We need an upright for the rear end of a self-driving vehicle's chassis, two per vehicle, 120 a year. It holds up the top plate and gives the rear body panels something to fix to. Heights are from the floor; depth is from the post's rear face.

- Top plate: underside at 272, with a countersunk M8 hole over the post's centre line, 10 deep from the rear face.
- Chassis deck: steel, 6 thick, top at 106. Its edge meets the post 20 from the rear face.
- Two 1.5 mm panels meet on the centre line at the rear face. Each has 4.5 mm holes 10 from the centre line, at 82 and 246.
- A 4 mm scanner bracket lies over both panels, with 6.6 mm holes 10 to the right of centre, at 128 and 168.
- A castor wheel 70 high swivels underneath.

Allow for the whole upper body, 1.6 kN, on one post. Indoor use.

The deck edge and the panels leave 20 mm of depth, and two panels side by side want about 20 mm of land each. That is a 40 x 20 flat bar, so I saw it from stock in S235, which welds to the deck. Strength does not matter here: 1.6 kN on 800 mm² is 2 MPa. The deck holds the bar by its front face, 10 mm off the load's line, and that bending of 16 N m adds 6 MPa. S235 yields at 235 MPa.

The bar runs from 72 to 272, so it is 200 long and passes 2 mm over the castor wheel. Everything else is threads. One M8, 16 deep, goes in the top. Four M4 in the rear face sit 10 from the centre line, in the middle of each panel's land. Two M6, 12 deep, take the scanner bracket and stop short of the front face.

I tap the threads in a jig after welding, so that weld distortion does not move them. Both posts get the bracket's threads, although only one uses them, which keeps it to one part.

The model, in build123d:

```python
"""Tail post. z is the height from the floor. x = 0 is the middle of the depth, so the rear face lies at x = -10; -y is to the right, seen from behind."""

from build123d import *

PITCH = {3: 0.5, 4: 0.7, 5: 0.8, 6: 1, 8: 1.25, 10: 1.5}
BASE_TOP = 282
SKIN_SCREW_Z, TAIL_Y = (62, 246), 150
TOP_T = 10
TOP_Z = BASE_TOP - TOP_T
POST = 20
CASTOR_D = 70
BRACKET_SCREW_Z = (128, 168)
CUT = Mode.SUBTRACT


def block(x, y, z, mode=Mode.ADD, r=0, axis=Axis.Z):
    """A box between two values on each axis; r rounds its edges along the axis."""
    lo = [min(v) for v in (x, y, z)]
    box = Solid.make_box(*(max(v) - min(v) for v in (x, y, z)), Plane(lo))
    add(box.fillet(r, box.edges().filter_by(axis)) if r else box, mode=mode)


def both(size, middle=0):
    return middle - size / 2, middle + size / 2


def turned(*corners, mode=Mode.ADD):
    """Revolves a section about z. A corner is (diameter, z), or (diameter, z, chamfer); a negative chamfer is a radius."""
    with BuildSketch(Plane.XZ) as section:
        Polygon(*[(c[0] / 2, c[1]) for c in corners], align=None)
        for d, z, size in (c for c in corners if len(c) == 3):
            corner = section.vertices().sort_by_distance((d / 2, z))[0]
            chamfer(corner, size) if size > 0 else fillet(corner, -size)
    add(Solid.revolve(section.sketch.face(), 360, Axis.Z), mode=mode)


def tapped(places, m, depth):
    """Blind threads, drilled three pitches deeper."""
    core, deep = round(m - PITCH[m], 1), depth + 3 * PITCH[m]
    with Locations(*places):
        turned((0, 0), (m, 0), (m, -depth), (core, -depth), (core, -deep), (0, -deep - 0.3 * core), mode=CUT)


def pair(v):
    return -v, v


def facing(way, *points):
    """Places at the points, with their z along the way."""
    return [Location(Plane(p, z_dir=way)) for p in points]


TAIL_SCREW_Z = (SKIN_SCREW_Z[0] + 20, SKIN_SCREW_Z[1])


def bracket_screws(x, y=TAIL_Y - POST / 2):
    return facing((-1, 0, 0), *[(x, y, z) for z in BRACKET_SCREW_Z])


with BuildPart() as post:
    block(both(POST), both(2 * POST), (CASTOR_D + 2, TOP_Z))
    tapped([Pos(0, 0, TOP_Z)], 8, 16)
    tapped(facing((-1, 0, 0), *[(-POST / 2, y, z) for y in pair(POST / 2) for z in TAIL_SCREW_Z]), 4, 9)
    tapped(bracket_screws(-POST / 2, -POST / 2), 6, 12)

result = post.part
```
